Cover of a small solar panel's stand; it also ends the panel's tilt.

Datum: plate under the stand, at its centre; y to the back, z up, in mm.
- Floor: ellipse 43 × 69, edge at z 2.5. Screws 2.2 × 9.5 rise to z 11.5 at (0, -17) and (-7, 20); the floor's seat under the first is at z 3.4, and a board with its top at 4.6 lies under the second.
- Hinge axis: y 6.5, z 25.5. Two posts, 2.4 thick and 8.6 wide, stand at x ±6.2, up to z 27.1. Their 5.4 mm ring seats are open above; close them.
- The panel's neck, 8.4 across and 6.8 deep, tilts from upright to 45° forward and stops there against 0.34 N m.
- Panel: underside 14.5 from the axis, reaching 33 forward; its socket round the neck, 11.7 × 10.1, comes down to 11.6 from the axis. Both must clear.
- Knob at the right: 4.2 × 4.1, z 6.9, sliding from y 12 to 14. Socket at the back: 5.9 wide, z 4.6 to 9.4.
- Fits straight down. 50,000 a year.

A domed ABS moulding, 1.6 mm thick, drops over the stand in one move and leaves its mould the same way.

Round the hinge I raise a turret of 11 mm radius. A slot 8.9 mm wide lets the neck through, and its two ends are the stops. The neck meets them about 9.6 mm from the axis, so 0.34 N m becomes 35 N. Spread over the neck's width and the wall, that is under 3 MPa.

At 45° the panel's front edge would strike a plain dome, so I scoop the front with an 80 mm radius, and put a rib under the scoop.

Two cheeks inside the turret straddle the posts' heads in slots 8.9 mm wide and close the ring seats from above. They hold the hinge down and steady the posts.

The openings for knob and socket are notches open to the rim, so they need no slides. Two long bosses take the screws; the rear one also clamps the board.

The model, in build123d:

```python
"""Pod shell."""

import math
from build123d import *

DRAFT = 1
SCREW_D = 2.2
PILOT_D = 1.75
BOSS_D = 4.8
POD_WALL = 1.6
POD_RIM_Z = 2.5
POD = [(POD_RIM_Z, 0, 34.5, 21.5), (7, 0.3, 33.4, 20.8), (12, 1.3, 30.8, 19.2), (17, 3.5, 25.8, 16.4), (21, 6, 19, 12.8), (24, 7, 9.5, 7.5)]
SCOOP_Y, SCOOP_Z, SCOOP_R = -48, 87.6, 80
POD_SCREWS = [(0, -17), (-7, 20)]
HINGE_Y = 6.5
HINGE_Z = 25.5
TURRET_R = 11
TILT_MAX = 45
CHEEK_X = 5
CHEEK_T = 2.4
POST_W = 8.6
POST_HEAD = 1.6
NECK = 6.8
NECK_W = 8.4
SEAT_D = 5.4
RING_X = CHEEK_X + CHEEK_T / 2
BOARD_Z, BOARD_T = 3.4, 1.2
SWITCH_Y = 13
SWITCH_H = 4.6
SWITCH_TRAVEL = 2
KNOB_W = 4.2
KNOB_H = 4.1
JACK_Y = 27.5
JACK_W = 5.9
JACK_H = 4.8
BOARD_TOP = BOARD_Z + BOARD_T
LEVER_Z = BOARD_TOP + SWITCH_H / 2
END = Plane.YZ  # y along, z up


def outline(points, plane=Plane.XY, radius=0):
    """A face through corner points."""
    face = Face(Wire.make_polygon([(u, v, 0) for u, v in points]))
    return plane * (face.fillet_2d(radius, face.vertices()) if radius else face)


def round_post(d0, d1, z0, z1, mode=Mode.ADD):
    """A round boss or hole, d0 across at z0 and d1 at z1."""
    plane = Plane((0, 0, z0), (1, 0, 0), (0, 0, math.copysign(1, z1 - z0)))
    height = abs(z1 - z0)
    add(Solid.make_cylinder(d0 / 2, height, plane) if d0 == d1 else Solid.make_cone(d0 / 2, d1 / 2, height, plane), mode=mode)


def block(length, width, z0, z1, draft=0, mode=Mode.ADD):
    """A square boss or hole of that size at z0, which narrows toward z1 by its draft."""
    height, up = abs(z1 - z0), math.copysign(1, z1 - z0)
    less, corner = height * math.tan(math.radians(draft)), Plane((-length / 2, up * width / 2, z0), (1, 0, 0), (0, -up, 0))
    add(Solid.make_wedge(length, height, width, less, less, length - less, width - less, corner), mode=mode)


def pilot_hole(z, way, depth):
    """The cored hole for a tapping screw."""
    round_post(PILOT_D + 0.05, PILOT_D + 0.05 - 0.02 * depth, z, z + way * depth, Mode.SUBTRACT)
    round_post(SCREW_D + 0.2, PILOT_D, z, z + way * 0.5, Mode.SUBTRACT)


def pod_dome(wall):
    """The pod with its scoop and hinge turret; with a wall, the room inside."""
    rows = []
    for k, (z, centre, length, width) in enumerate(POD):
        lean = math.radians(75) * (k / (len(POD) - 1)) ** 1.3  # how far the wall has turned toward the crown
        rows.append((z - wall * math.sin(lean), centre, length - wall * math.cos(lean), width - wall * math.cos(lean)))
    r = TURRET_R - wall
    with BuildPart() as dome:
        for z, centre, length, width in rows:
            with BuildSketch(Plane((0, centre, z))):
                Ellipse(length, width, rotation=90)
        loft()
        add(Solid.make_cylinder(SCOOP_R + wall, 60, Plane((-30, SCOOP_Y, SCOOP_Z), (0, 0, 1), (1, 0, 0))), mode=Mode.SUBTRACT)
        with BuildSketch(Plane((0, HINGE_Y, HINGE_Z), (0, 1, 0), (1, 0, 0))):
            with BuildLine():
                Polyline((0, r), (0, -12), (r + 0.6, -12), (r, 0))
                RadiusArc((r, 0), (0, r), -r)
            make_face()
        revolve(axis=Axis((0, HINGE_Y, 0), (0, 0, 1)))
        if not wall:
            fillet(dome.faces().filter_by(GeomType.CYLINDER).edges().sort_by(Axis.Y)[:1], 2)
    return dome.part


def neck_slot():
    """The way of the panel's neck through the turret; its ends are the hinge's stops."""
    half, reach = NECK / 2, 16
    lean = Vector(0, -math.sin(math.radians(TILT_MAX)), math.cos(math.radians(TILT_MAX)))
    front = Vector(0, -lean.Z, lean.Y) * half
    points = [(half, 0), (half, reach), ((front + lean * reach).Y, reach), ((front + lean * reach).Y, (front + lean * reach).Z), (front.Y, front.Z)]
    return Solid.extrude(outline([(HINGE_Y + y, HINGE_Z + z) for y, z in points], END.offset(-NECK_W / 2 - 0.25)), (NECK_W + 0.5, 0, 0))


def hinge_seat():
    """The round seat of the trunnions, through both posts and both cheeks."""
    return Solid.make_cylinder(SEAT_D / 2, 18, Plane((-9, HINGE_Y, HINGE_Z), (0, 1, 0), (1, 0, 0)))


def pod_notches(play=0):
    """The openings in the pod's rim for the switch knob and the socket."""
    with BuildPart() as notches:
        with Locations((20, SWITCH_Y)):
            block(12, KNOB_W + SWITCH_TRAVEL + 0.9 - 2 * play, 0, LEVER_Z + KNOB_H / 2 + 0.3, DRAFT)
        with Locations((0, JACK_Y + 6)):
            block(JACK_W + 0.8 - 2 * play, 12, 0, BOARD_TOP + JACK_H + 0.2, DRAFT)
    return notches.part


with BuildPart() as fittings:
    with Locations([(s * RING_X, HINGE_Y) for s in (-1, 1)]):
        # The cheeks take the heads of the floor's posts, and close the O-rings' seats from above
        block(CHEEK_T, 24, HINGE_Z, HINGE_Z + TURRET_R, -0.7)
        block(2 * CHEEK_T, POST_W + 0.3, HINGE_Z, HINGE_Z + POST_HEAD + 0.1, DRAFT, Mode.SUBTRACT)
        block(2 * CHEEK_T, POST_W + 1.3, HINGE_Z, HINGE_Z + 0.6, 45, Mode.SUBTRACT)
    add(hinge_seat(), mode=Mode.SUBTRACT)
    for place, z in zip(POD_SCREWS, (BOARD_Z, BOARD_TOP)):
        with Locations(place):
            round_post(BOSS_D, BOSS_D + 0.5, z, 22)
    with Locations((0, -9.5)):  # a rib under the scoop
        block(1, 13, 11.5, 24, -DRAFT)
    add(pod_dome(POD_WALL / 2), mode=Mode.INTERSECT)
with BuildPart() as shell:
    add(pod_dome(0))
    add(pod_dome(POD_WALL), mode=Mode.SUBTRACT)
    add(fittings.part)
    add(neck_slot(), mode=Mode.SUBTRACT)
    for place, z, depth in zip(POD_SCREWS, (BOARD_Z, BOARD_TOP), (8.8, 12.5)):
        with Locations(place):
            pilot_hole(z, 1, depth)
    add(pod_notches(), mode=Mode.SUBTRACT)

result = shell.part
```
